Boiling R-134a at about 0 °C has to take some 81 W out of a drinking-water tank through the tank's wall.

- Tank: stainless, 76.2 mm outside diameter, upright, with 124 mm of straight shell between weld seams. Heights below are from the lower seam.
- Refrigerant arrives at 115.5 mm height on the tank's right side, through a reducer with a 4.85 mm spigot, 8 mm long.
- It leaves at 7 mm height on the left side, into a suction line of 6.44 mm bore, 8 mm deep. Compressor oil must drain out with it.
- Both connections are 59 mm behind the tank's axis and face rearward.
- The surrounding foam cavity is 91 mm in diameter.
- The circuit is rated at 21 bar.
- The tank is already welded when this part is fitted.
- Make 2,000 a year.

Copper carries heat well and solders to stainless, so I coil one length of 6.35 × 0.7 mm refrigeration tube round the tank. The outside fits the suction line's 6.44 mm bore, and the 4.95 mm inside takes the reducer.

The connections are 108.5 mm apart in height and on opposite sides, which calls for a whole number of turns plus a half. At 7 mm pitch that is 15.5 turns, with 0.65 mm between them for solder. The coiled length is 15.5 × π × 82.65 mm = 4.0 m. I estimate that it passes about 90 W, to be tested.

Flow runs steadily downward, so oil cannot collect in a low loop. The coil's bore is 76.3 mm, 0.1 mm over the tank, which leaves a thin solder gap. That is too little to slide 15.5 turns over a welded tank, so the coil is twisted open by its tails, slid on and twisted tight again: a tenth of a turn adds 0.5 mm to the bore. Over the tube it measures 89 mm, inside the cavity. Both ends leave as straight tangents with no extra bend. At 21 bar the wall stress is only 2.1 × 2.475/0.7 = 7.4 MPa.

CAD program (CadQuery, mm):

```python
"""Evaporator.

The origin is on the tank's axis, level with the lower tail's centre line, 7 mm above the tank's lower seam.
x points to the rear, y to the left and z up. TANK_X, JOINT_X, COIL_Z and COIL_TOP are places
in the whole product; only the differences between them count here.
"""

import cadquery as cq

TANK_X = 59
TANK_D = 76.2
PLAY = 0.1  # on the diameter, between coil and tank, for solder
QUARTER = (6.35, 0.7)
COIL_R, COIL_PITCH, COIL_TURNS, COIL_Z = (TANK_D + QUARTER[0] + PLAY) / 2, 7, 15.5, 97
COIL_TOP = COIL_Z + COIL_PITCH * COIL_TURNS
JOINT_X = 118


def evaporator():
    d, wall = QUARTER
    height = COIL_TOP - COIL_Z
    helix = cq.Wire.makeHelix(COIL_PITCH, height, COIL_R).rotate(
        cq.Vector(0, 0, 0), cq.Vector(0, 0, 1), 90
    )
    coil = (
        cq.Workplane("ZY", origin=(0, COIL_R, 0))
        .circle(d / 2)
        .circle(d / 2 - wall)
        .sweep(helix, isFrenet=True)
    )
    for y, z in ((COIL_R, 0), (-COIL_R, height)):
        tail = (
            cq.Workplane("ZY", origin=(0, y, z))
            .circle(d / 2)
            .circle(d / 2 - wall)
            .extrude(TANK_X - JOINT_X)
        )
        coil = coil.union(tail)
    return coil


result = evaporator()
```
